This part closes the drive end of a servo motor and carries it on the machine. Datum: mounting face and shaft axis, y up.
- Machine: four M12 screws on a 200 mm circle at 45 degrees; pilot 114.3 h7, at most 5 mm high.
- Housing: 180 mm square, its corners cut away where x and y both pass 60.7 mm, to clear the M12 screws; end face 20 mm behind the datum, bore 165 mm, 7 mm deep, which a later shrink fit opens by 0.11 mm. M8 threads at (-78, 51), (-51, -78), (78, -51), (51, 78); screw heads stay below the datum. A 4 mm pin at (-56, 85) stands out 4 mm.
- Bearing sleeve: 84.1 mm outside, 6 to 23.8 mm behind.
- Bearing keeper: 108 mm ring at 24 mm, three M4 screws at radius 46.5 mm, at 45, 165 and 285 degrees.
- Shaft seal 40 x 62 x 7, air side 3.5 mm in front.
- Load: 1,730 N across the bearing, 670 N along it, 28.65 N m.
- Coolant splash, IP65.
- 6,000 a year.

The bearing load has to reach four bolts far outside it, through a part 20 mm thick at its rim. A solid plate would be heavy and slow to cast, so I die-cast a ribbed tray in A380. Six ribs, about 3.3 mm thick at their edges, join the bearing boss to the spigot wall, and the web between them is 3.1 mm at its thinnest. Three lugs in the bays take the keeper's M4 threads.

The fits are turned after casting. The spigot is 165.08 mm, because the housing's bore opens by 0.11 mm; the result is a transition fit. It carries a groove for a 2 mm O-ring with a squeeze of a fifth in the bore as machined, and of 17% once the bore has opened. The sleeve's seat is 84 mm, which gives 0.1 mm of press.

The M8 heads are 8 mm high and sit in sinks 9 mm deep, so they stay 1 mm under the mounting face. Outside the spigot the casting is cored from behind, with a crescent round each mounting hole, to avoid thick metal.

The model, in FreeCAD:

```python
"""Front flange."""

import math

import FreeCAD as App
import Part
from FreeCAD import Vector

FRAME = 180
FLANGE_T = 20
FLANGE_CORNER = 20
FLANGE_DRAFT = 2
MOUNT_PCD, MOUNT_HOLE = 200, 13.5  # four M12 bolts of the driven machine
PILOT_D = 114.28
PILOT_H = 4
RECESS = (39, 42.5, 49, 52)  # radii of the ring-shaped dish in the pilot
RECESS_FLOOR = -0.5
NOTCH = 60.7  # the housing's corner notches begin here and clear the mounting bolts
NOTCH_ROOT, LOBE_CORNER = 10, 5
BODY_SCREW = (-78, 51)  # the first of four, in a pinwheel
BODY_SCREW_HOLE, BODY_SCREW_SINK, BODY_SCREW_SUNK = 9, 15, 9
STOCK = 0.5  # on cast faces that are machined
DRAFT_IN = 3
DRAFT_DEEP = 2.5
DRAFT_SHORT = 5
CAST_R = 1
TOOL_R = 0.4  # root of turned shoulders
LEAD_IN = 0.8
SPIGOT_L = 6
FRONT_OVER = 0.08
O_RING_GROOVE = {2: (2.5, 1.6), 1.5: (2, 1.2)}  # cord: width and depth, for a squeeze of a fifth
PITCH = {3: 0.5, 4: 0.7, 5: 0.8, 8: 1.25, 12: 1.75}
TAP_DRILL = {3: 2.5, 4: 3.3, 5: 4.2, 8: 6.8, 12: 10.2}
TAP_DEPTH = {"keeper": 10.5, "body": 19, "brake": 8.8, "cover": 7.2, "small": 7, "earth": 8.3, "encoder": 10}
DOWEL_D = 4
DOWEL_AT = (-56, 85)
DOWEL_SLIP, DOWEL_SLIP_DEPTH = 4.2, 5
FRONT_BEARING, FRONT_BEARING_Z = (40, 80, 18), -24  # 6208; its rear face
BEARING_SLEEVE_WALL = 2
SEAL, SEAL_Z = (40, 62, 7), 3.5  # DIN 3760 AS; its air side
SEAL_LIP_D, BEARING_SHOULDER_D = 56, 72
KEEPER_OD = 108
KEEPER_SCREW_R = 46.5
KEEPER_NIP = 0.2  # the outer ring stands this much over the flange's boss, so that the keeper clamps it
FRONT_SPIGOT = 165
FLANGE_WEB = 3.6
FLANGE_BOSS_R = 45.5
RIB_T = 3.2
RIBS = 6
FLANGE_RIB_FIRST = 15
LUG_D = {4: 8, 5: 10}  # round a tapped hole
SPIGOT_WALL = 3.8
MOAT_W, MOAT_DEPTH, CHANNEL_W, CHANNEL_DEPTH = 4.4, 15, 2.8, 8  # the flange is cored from behind, outside its spigot too
CRESCENT_R, CRESCENT_W, CRESCENT_SPAN, SCREW_RELIEF_D, MOAT_BAY = 13.2, 5.4, 162, 10.6, (-71.8, 58.2)
PIN_LEAN = 0.6
KEEPER_FACE_Z = FRONT_BEARING_Z + KEEPER_NIP
FRONT_SEAT_R = FRONT_BEARING[1] / 2 + BEARING_SLEEVE_WALL


def turn(point, angle):
    c, s = math.cos(math.radians(angle)), math.sin(math.radians(angle))
    return point[0] * c - point[1] * s, point[0] * s + point[1] * c


def circle_of(radius, count, first=0):
    return [turn((radius, 0), first + 360 * k / count) for k in range(count)]


def lean(depth, draft):
    return depth * math.tan(math.radians(draft))


MOUNT_HOLES = circle_of(MOUNT_PCD / 2, 4, 45)
BODY_SCREWS = [turn(BODY_SCREW, 90 * k) for k in range(4)]
KEEPER_SCREWS = circle_of(KEEPER_SCREW_R, 3, FLANGE_RIB_FIRST + 180 / RIBS)


def outline(points, upright=False):
    """The edges of a closed outline, in XY or upright in XZ; a third number rounds that corner."""
    spots = [Vector(p[0], 0, p[1]) if upright else Vector(p[0], p[1], 0) for p in points]
    corners = []
    for k, (spot, point) in enumerate(zip(spots, points)):
        if len(point) < 3:
            corners.append((spot,))
            continue
        radius = point[2]
        before = (spots[k - 1] - spot).normalize()
        after = (spots[(k + 1) % len(spots)] - spot).normalize()
        half = before.getAngle(after) / 2
        reach = radius / math.tan(half)
        middle = spot + (before + after).normalize() * (radius / math.sin(half) - radius)
        corners.append((spot + before * reach, middle, spot + after * reach))
    edges = []
    for corner, following in zip(corners, corners[1:] + corners[:1]):
        if len(corner) == 3:
            edges.append(Part.Arc(*corner).toShape())
        edges.append(Part.LineSegment(corner[-1], following[0]).toShape())
    return edges


def revolved(points):
    """A solid of revolution about Z from an outline of radii and heights."""
    face = Part.Face(Part.Wire(outline(points, True)))
    return face.revolve(Vector(0, 0, 0), Vector(0, 0, 1), 360)


def drafted(edges, depth, draft):
    """A smooth counterclockwise outline, raised from z = 0 and narrowing by the draft."""
    inset = lean(depth, draft)
    top = []
    for edge in edges:
        first, last = edge.ParameterRange
        points = []
        for u in (first, (first + last) / 2, last):
            along = edge.tangentAt(u)
            points.append(edge.valueAt(u) + Vector(-along.y * inset, along.x * inset, depth))
        if isinstance(edge.Curve, Part.Line):
            top.append(Part.LineSegment(points[0], points[2]).toShape())
        else:
            top.append(Part.Arc(*points).toShape())
    return Part.makeLoft([Part.Wire(edges), Part.Wire(top)], True, True)


def short_arc(centre, start, end):
    """The shorter arc from start to end."""
    radius = (start - centre).Length
    middle = centre + (start + end - centre * 2).normalize() * radius
    return Part.Arc(start, middle, end).toShape()


def arc_slot(centre, radius, first, span, width):
    """The edges of a slot with round ends along an arc."""
    def at(r, angle):
        return Vector(centre[0], centre[1], 0) + Vector(*turn((r, 0), angle))

    inner, outer = radius - width / 2, radius + width / 2
    middle, last = first + span / 2, first + span
    first_tip = at(radius, first) + Vector(*turn((width / 2, 0), first - 90))
    last_tip = at(radius, last) + Vector(*turn((width / 2, 0), last + 90))
    return [
        Part.Arc(at(outer, first), at(outer, middle), at(outer, last)).toShape(),
        Part.Arc(at(outer, last), last_tip, at(inner, last)).toShape(),
        Part.Arc(at(inner, last), at(inner, middle), at(inner, first)).toShape(),
        Part.Arc(at(inner, first), first_tip, at(outer, first)).toShape(),
    ]


def cones(spots, bottom, top, height, z=0):
    return [Part.makeCone(bottom, top, height, Vector(x, y, z)) for x, y in spots]


def drilled(size, depth):
    """A drilled hole with its 140 degree point, from z = 0 up."""
    return revolved([(0, 0), (size / 2, 0), (size / 2, depth), (0, depth + lean(size / 2, 20))])


def drill_depth(size, depth):
    return round(depth + 1.6 * PITCH[size], 1)


def tapped(size, depth):
    """A blind tapped hole with its lead-in, from z = 0 up."""
    thread = revolved([(0, 0), (size / 2 + 0.2, 0), (size / 2, 0.2), (size / 2, depth), (0, depth)])
    return drilled(TAP_DRILL[size], drill_depth(size, depth)).fuse(thread).removeSplitter()


def o_ring_groove(diameter, cord, middle):
    width, depth = O_RING_GROOVE[cord]
    floor = diameter / 2 - depth
    return revolved([(floor, middle - width / 2), (floor + 2 * depth, middle - width / 2), (floor + 2 * depth, middle + width / 2), (floor, middle + width / 2)])


def pocket(inner, outer, depth, draft, lug=0):
    """One cored bay between two ribs, from z = 0 up, between 0 and 60 degrees; it can leave a lug of that diameter."""
    def across(v):
        return v and Vector(*turn((v.x, -v.y), 360 / RIBS))

    corner = 2.5
    origin = Vector(0, 0, 0)
    near_r, wide_r = inner + corner, outer - corner
    y = RIB_T / 2 + corner
    near = Vector(math.sqrt(near_r ** 2 - y ** 2), y, 0)
    wide = Vector(math.sqrt(wide_r ** 2 - y ** 2), y, 0)
    # half of the mouth: its points, and the centres of the arcs between them
    points = [near * (inner / near_r), Vector(near.x, RIB_T / 2, 0), Vector(wide.x, RIB_T / 2, 0), wide * (outer / wide_r)]
    centres = [near, None, wide]
    closing = origin
    if lug:
        spot = Vector(*turn((KEEPER_SCREW_R, 0), 180 / RIBS))
        lug_r = lug / 2 + corner
        aside = math.degrees(math.acos((near_r ** 2 + KEEPER_SCREW_R ** 2 - lug_r ** 2) / (2 * near_r * KEEPER_SCREW_R)))
        root = Vector(*turn((near_r, 0), 180 / RIBS - aside))
        points = [spot + (root - spot) * (lug / 2 / lug_r), root * (inner / near_r)] + points
        centres = [root, origin] + centres
        closing = spot
    centres = centres + [origin] + [None if c is None else across(c) for c in reversed(centres)] + [closing]
    points = points + [across(p) for p in reversed(points)]
    mouth = []
    for start, end, centre in zip(points, points[1:] + points[:1], centres):
        if centre is None:
            mouth.append(Part.LineSegment(start, end).toShape())
        else:
            mouth.append(short_arc(centre, start, end))
    bay = drafted(mouth, depth, draft)
    return bay.makeFillet(CAST_R, [e for e in bay.Edges if e.CenterOfMass.z > depth - 0.01])


def bays(inner, outer, depth, draft, lug):
    """All six bays, which leave a lug at each of the keeper's three screws."""
    pair = [pocket(inner, outer, depth, draft, lug), pocket(inner, outer, depth, draft)]
    return [pair[k % 2].rotated(Vector(0, 0, 0), Vector(0, 0, 1), FLANGE_RIB_FIRST + k * 360 / RIBS) for k in range(RIBS)]


def cross_outline(inset=0):
    """The housing's outline without its grooves: a square with four notched corners."""
    side, notch = FRAME / 2 - inset, NOTCH - inset
    quarter = [((side, notch), LOBE_CORNER), ((notch, notch), NOTCH_ROOT), ((notch, side), LOBE_CORNER)]
    return [(*turn(p, 90 * k), r) for k in range(4) for p, r in quarter]


BEARING_FLOOR_Z = FRONT_BEARING_Z + FRONT_BEARING[2]
SEAL_FLOOR_Z = SEAL_Z - SEAL[2]
FLANGE_FACE = [(0.7 * FRAME, 0), (PILOT_D / 2, 0, TOOL_R), (PILOT_D / 2, PILOT_H - STOCK), (PILOT_D / 2 - STOCK, PILOT_H), (RECESS[3] - 2, PILOT_H)]
FLANGE_SEAL_SEAT = [(SEAL[1] / 2 + 0.7, SEAL_Z + STOCK), (SEAL[1] / 2, SEAL_Z - 1), (SEAL[1] / 2, SEAL_FLOOR_Z, TOOL_R), (SEAL_LIP_D / 2 - 1, SEAL_FLOOR_Z)]
FLANGE_BACK = [(0.7 * FRAME, -FLANGE_T), ((FRONT_SPIGOT + FRONT_OVER) / 2, -FLANGE_T, TOOL_R), ((FRONT_SPIGOT + FRONT_OVER) / 2, -FLANGE_T - SPIGOT_L + LEAD_IN),
               ((FRONT_SPIGOT + FRONT_OVER) / 2 - STOCK, -FLANGE_T - SPIGOT_L), (FRONT_SPIGOT / 2 - SPIGOT_WALL - 1, -FLANGE_T - SPIGOT_L)]
FLANGE_BEARING_SEAT = [(FRONT_SEAT_R + STOCK, KEEPER_FACE_Z), (FRONT_SEAT_R, KEEPER_FACE_Z + LEAD_IN), (FRONT_SEAT_R, BEARING_FLOOR_Z, TOOL_R), (BEARING_SHOULDER_D / 2 - 1, BEARING_FLOOR_Z)]
FLANGE_O_RING_Z = -FLANGE_T - SPIGOT_L / 2
FLANGE_PARTING, PINS_MEET = -FLANGE_T - STOCK, STOCK - BODY_SCREW_SUNK


def flange_hollows():
    """What is cored outside the spigot, from z = 0 up: a moat that the housing covers, and a crescent round each mounting hole."""
    inner, grow = FRONT_SPIGOT / 2 + 2 * STOCK, lean(MOAT_DEPTH, DRAFT_DEEP)
    screw_angle = math.degrees(math.atan2(BODY_SCREW[1], BODY_SCREW[0]))
    toward_rim = [turn((RIB_T - FRAME / 2, BODY_SCREW[1]), 90 * k) for k in range(4)]
    hollows = drafted(outline(cross_outline(RIB_T)), MOAT_DEPTH, DRAFT_DEEP)
    hollows = hollows.fuse(Part.makeCone(inner + MOAT_W, inner + MOAT_W - grow, MOAT_DEPTH)).removeSplitter()
    for spots, radius in (([(0, 0)], inner), (BODY_SCREWS + toward_rim, BODY_SCREW_SINK / 2 + 2.3), ([DOWEL_AT], DOWEL_D),
                          (circle_of(inner + 1.5, 4, screw_angle), BODY_SCREW_SINK / 2 - STOCK)):
        hollows = hollows.cut(cones(spots, radius, radius + grow, MOAT_DEPTH))
    # past the screws' bosses the moat is a shallow channel
    channels = [drafted(arc_slot((0, 0), inner + 0.1 + CHANNEL_W / 2, screw_angle + 90 * k - 8, 16, CHANNEL_W), CHANNEL_DEPTH, DRAFT_IN + 0.5)
                for k in range(4)]
    hollows = hollows.fuse(channels).removeSplitter()
    for spots, size in ((BODY_SCREWS, SCREW_RELIEF_D), ([turn(MOAT_BAY, 90 * k) for k in range(4)], MOAT_W + 0.6)):
        hollows = hollows.fuse(cones(spots, size / 2, size / 2 - PIN_LEAN, CHANNEL_DEPTH)).removeSplitter()
    crescents = [drafted(arc_slot(hole, CRESCENT_R, 45 + 90 * k - CRESCENT_SPAN / 2, CRESCENT_SPAN, CRESCENT_W), MOAT_DEPTH, DRAFT_DEEP)
                 for k, hole in enumerate(MOUNT_HOLES)]
    return hollows.fuse(crescents).removeSplitter()


def flange_casting():
    spigot, boss_top, pilot = FRONT_SPIGOT / 2 + STOCK, FRONT_BEARING_Z - STOCK, PILOT_D / 2 + STOCK
    spigot_top, inside = FLANGE_PARTING - SPIGOT_L, FRONT_SPIGOT / 2 - SPIGOT_WALL
    seat, seal, lip = FRONT_SEAT_R - STOCK / 2, SEAL[1] / 2 - STOCK / 2, SEAL_LIP_D / 2
    square = [(*turn((FRAME / 2, FRAME / 2), 90 * k), FLANGE_CORNER) for k in range(4)]
    casting = drafted(outline(square), FLANGE_T + 2 * STOCK, FLANGE_DRAFT).translated(Vector(0, 0, FLANGE_PARTING))
    casting = casting.fuse(revolved([(0, 0), (pilot + 2, 0), (pilot + 2, STOCK), (pilot + lean(PILOT_H, DRAFT_SHORT), STOCK, CAST_R), (pilot, PILOT_H + STOCK), (0, PILOT_H + STOCK)]))
    casting = casting.fuse(revolved([(0, -FLANGE_T), (0, boss_top), (KEEPER_OD / 2 - 1, boss_top), (KEEPER_OD / 2, boss_top + 1), (inside, boss_top + 1), (inside + STOCK / 2, spigot_top), (spigot, spigot_top),
                                     (spigot + lean(SPIGOT_L, DRAFT_IN), FLANGE_PARTING), (spigot + lean(SPIGOT_L, DRAFT_IN), -FLANGE_T)]))
    casting = casting.removeSplitter()
    # the dish in the pilot, and the seal's seat
    casting = casting.cut(revolved([(RECESS[3] + STOCK, PILOT_H + STOCK), (RECESS[2], RECESS_FLOOR, CAST_R), (RECESS[1], RECESS_FLOOR, CAST_R), (RECESS[0], SEAL_Z, CAST_R),
                                    (seal, SEAL_Z), (seal - lean(SEAL[2], 4), SEAL_FLOOR_Z + STOCK, CAST_R), (lip, SEAL_FLOOR_Z + STOCK),
                                    (lip + STOCK / 2, BEARING_FLOOR_Z + STOCK), (seal + 1.5, BEARING_FLOOR_Z + STOCK), (seal + 3, SEAL_FLOOR_Z),
                                    (BEARING_SHOULDER_D / 2 - STOCK, SEAL_FLOOR_Z, CAST_R), (BEARING_SHOULDER_D / 2, BEARING_FLOOR_Z - STOCK), (seat - lean(FRONT_BEARING[2], 2.3), BEARING_FLOOR_Z - STOCK, CAST_R), (seat, boss_top),
                                    (0, boss_top), (0, PILOT_H + STOCK)]))
    # six bays between ribs
    for bay in bays(FLANGE_BOSS_R, inside - 0.1, -boss_top - FLANGE_WEB, DRAFT_DEEP, LUG_D[4]):
        casting = casting.cut(bay.translated(Vector(0, 0, boss_top)))
    casting = casting.cut(flange_hollows().translated(Vector(0, 0, FLANGE_PARTING)))
    # cored leads of the mounting holes, of the screw holes and of their sinks; pins from both sides meet
    for spots, front, back in ((MOUNT_HOLES, MOUNT_HOLE, MOUNT_HOLE), (BODY_SCREWS, BODY_SCREW_SINK, BODY_SCREW_HOLE)):
        casting = casting.cut(cones(spots, (front - STOCK) / 2 - PIN_LEAN, (front - STOCK) / 2, STOCK - PINS_MEET, PINS_MEET))
        casting = casting.cut(cones(spots, (back - STOCK) / 2, (back - STOCK) / 2 - PIN_LEAN, PINS_MEET - FLANGE_PARTING, FLANGE_PARTING))
    return casting.removeSplitter()


far = 2 * FLANGE_T
flange = flange_casting()
flange = flange.cut(revolved([*FLANGE_FACE, (FLANGE_FACE[-1][0], far), (FLANGE_FACE[0][0], far)]))
flange = flange.cut(revolved([*FLANGE_SEAL_SEAT, (FLANGE_SEAL_SEAT[-1][0], SEAL_Z + STOCK)]))
flange = flange.cut(revolved([*FLANGE_BACK, (FLANGE_BACK[-1][0], -far), (FLANGE_BACK[0][0], -far)]))
flange = flange.cut(revolved([(KEEPER_OD / 2, KEEPER_FACE_Z), *FLANGE_BEARING_SEAT, (FLANGE_BEARING_SEAT[-1][0], -far), (KEEPER_OD / 2, -far)]))
flange = flange.cut(o_ring_groove(FRONT_SPIGOT, 2, FLANGE_O_RING_Z))
for x, y in MOUNT_HOLES:
    flange = flange.cut(Part.makeCylinder(MOUNT_HOLE / 2, far, Vector(x, y, -far)))
    flange = flange.cut(Part.makeCone(MOUNT_HOLE / 2, MOUNT_HOLE / 2 + 0.3, 0.3, Vector(x, y, -0.3)))
for x, y in BODY_SCREWS:
    flange = flange.cut(Part.makeCylinder(BODY_SCREW_HOLE / 2, far, Vector(x, y, -far)))
    flange = flange.cut(Part.makeCylinder(BODY_SCREW_SINK / 2, BODY_SCREW_SUNK, Vector(x, y, -BODY_SCREW_SUNK)))
for x, y in KEEPER_SCREWS:
    flange = flange.cut(tapped(4, TAP_DEPTH["keeper"]).translated(Vector(x, y, KEEPER_FACE_Z)))
flange = flange.cut(drilled(DOWEL_SLIP, DOWEL_SLIP_DEPTH).translated(Vector(*DOWEL_AT, -FLANGE_T)))

result = flange.removeSplitter()
Part.show(result)
```
